The lower skin around the rear half of a warehouse carrier closes the gap between its base plate and the body shell. Heights are from the floor. The body's outline is 710 × 910 mm with 240 mm corners; the base plate, from 25 to 33 mm, lies 6 mm inside it. The shell above begins at 70 mm, and at least 20 mm must stay free below. Six aluminium blocks, 30 mm wide and with their tops at 55 mm, stand on the plate and reach out to 3 mm inside the outline. At mid-length on each side a wheel opening of 62 mm half-width ends the part; a trim covers its edge, with one M4 fixing 74 mm from the wheel's axis and 32 mm up. It must stand knocks, and hands will touch its edges. The yearly need is 300.

A long, low strip with two wide corners suits 3 mm aluminium sheet: laser cut flat, about 1,285 mm long, then rolled at the two corners to 240 mm outside. No press tool is needed, and 5052 both bends and welds well, so the six blocks can be welded to its inside.

It runs from 22 to 69.5 mm above the floor. That hides the base plate's edge, keeps 22 mm of ground clearance and leaves a 0.5 mm joint under the shell. The 3 mm sheet lies just against the blocks and 3 mm outside the plate.

Each end stops at the wheel opening. A 5.4 mm hole near it takes a self-clinching M4 nut for the trim. The long edges are chamfered 0.3 mm for hands; the ends stay square, as the trim covers them. The strip is powder coated.

The model, in CadQuery:

```python
"""Rear band."""

import cadquery as cq

LENGTH = 910
WIDTH = 716
HEIGHT = 295
TRIM_T, SKIN, CORNER_R = 3, 3, 240
SIDE_X, END_Y = WIDTH / 2 - TRIM_T, LENGTH / 2
BAND_Z = 22
BAND_TOP = 69.5
ARCH_R = 62
TRIM_SCREW_R = 74
TRIM_FOOT_Z = 32
CLINCH_D = 5.4
EDGE_BREAK = 0.3  # on the band's long edges, which hands meet


def plan(inset):
    return (
        cq.Workplane("XY", origin=(0, 0, BAND_Z))
        .rect(2 * (SIDE_X - inset), 2 * (END_Y - inset))
        .extrude(BAND_TOP - BAND_Z)
        .edges("|Z")
        .fillet(CORNER_R - inset)
    )


band = plan(0).cut(plan(SKIN)).faces("|Z").edges().chamfer(EDGE_BREAK)

# the band ends at the straight sides of the wheel arch
front = cq.Workplane("XY", origin=(0, -ARCH_R, 0)).box(WIDTH, LENGTH, HEIGHT, centered=(True, False, False))

# self-clinching nuts
nuts = (
    cq.Workplane("YZ")
    .center(-TRIM_SCREW_R, TRIM_FOOT_Z)
    .circle(CLINCH_D / 2)
    .extrude(WIDTH, both=True)
)

result = band.cut(front).cut(nuts)
```
